A gimbal's yaw axis has to turn 320 degrees each way and then stop, which a pin meeting one fixed lug can't allow. A loose part between them is wanted. It lies on the turning hub, round a 20 mm motor flange, in a gap 3 mm high. The hub's 4 mm pin stands 16 mm from the axis and 2.4 mm high; the fixed lug, 6.6 mm wide, starts 19.3 mm from the axis and 0.8 mm above the hub, inside a wall at 21 mm. The motor pushes with 0.16 N m at most. No grease, some damp, 10,000 a year.

The loose part must be carried round by the pin for most of a turn, and then be caught by the lug. A flat ring with one tab does that. The pin turns about 165 degrees from the middle before it meets the tab, and the tab about 165 more before it meets the lug, so the axis stops at 330 degrees each way.

I stamp it from 2 mm stainless steel 304, which needs no coating that could wear off. In the 3 mm gap it lies free, and it overlaps the lug's height by 1.2 mm.

The bore is 20.3 mm, to run round the flange. The ring is 27 mm across, so its rim at 13.5 mm passes inside the pin. The tab is 4 mm wide and reaches 20.6 mm, 1.3 mm past the lug's inner edge. At peak torque the pin pushes with only 10 N. Tumbling takes off the burrs, so the ring slides.

The part in build123d (millimetres):

```python
"""Stop ring."""

import math
from build123d import *

YAW_RING = (27, 20.3, 2)
YAW_TAB = (20.6, 4)
CUT = Mode.SUBTRACT


def polar(r, degrees):
    return r * math.cos(math.radians(degrees)), r * math.sin(math.radians(degrees))


def both(half):
    """A whole outline, anticlockwise, from its left half."""
    return [*half, *[(x, -y, r) for x, y, r in reversed(half)]]


def outline(corners, z=0.0, inset=0.0):
    """The wire at height z round anticlockwise corners (x, y, radius), drawn in by inset."""
    spots, bends = [Vector(x, y, z) for x, y, _ in corners], []
    for k, spot in enumerate(spots):
        a, b = (spot - spots[k - 1]).normalized(), (spots[(k + 1) % len(spots)] - spot).normalized()
        turn, inward = math.atan2(a.cross(b).Z, a.dot(b)), Vector(-a.Y - b.Y, a.X + b.X).normalized()
        spot += inward * (inset / math.cos(turn / 2))
        r = corners[k][2] and max(corners[k][2] - (inset if turn > 0 else -inset), 0.3)
        run, sag = r * math.tan(abs(turn) / 2), math.copysign(r / math.cos(turn / 2) - r, turn)
        bends.append((spot - a * run, spot + inward * sag, spot + b * run) if r else (spot,))
    edges = []
    for bend, following in zip(bends, bends[1:] + bends[:1]):
        if len(bend) > 1:
            edges.append(Edge.make_three_point_arc(*bend))
        edges.append(Edge.make_line(bend[-1], following[0]))
    return Wire(edges)


def stop_ring_outline():
    """A round with one tab along x."""
    r, (reach, width), lead = YAW_RING[0] / 2, YAW_TAB, 20
    arc = (180 - lead) / 2
    root = (r - width / 2 * math.sin(math.radians(lead))) / math.cos(math.radians(lead))
    return both([(reach, width / 2, 0.5), (root, width / 2, 0.5), *[(*polar(r / math.cos(math.radians(arc / 2)), lead + arc * k), r - 0.05) for k in (0.5, 1.5)]])


corners = stop_ring_outline()
thickness = YAW_RING[2]
holes = [(0, 0, YAW_RING[1])]
windows = ()

with BuildPart() as part:
    with BuildSketch():
        add(Face(outline(corners)))
        for x, y, d in holes:
            with Locations((x, y)):
                Circle(d / 2, mode=CUT)
        for window in windows:
            add(Face(outline(window)), mode=CUT)
    extrude(amount=thickness)

result = part.part
```
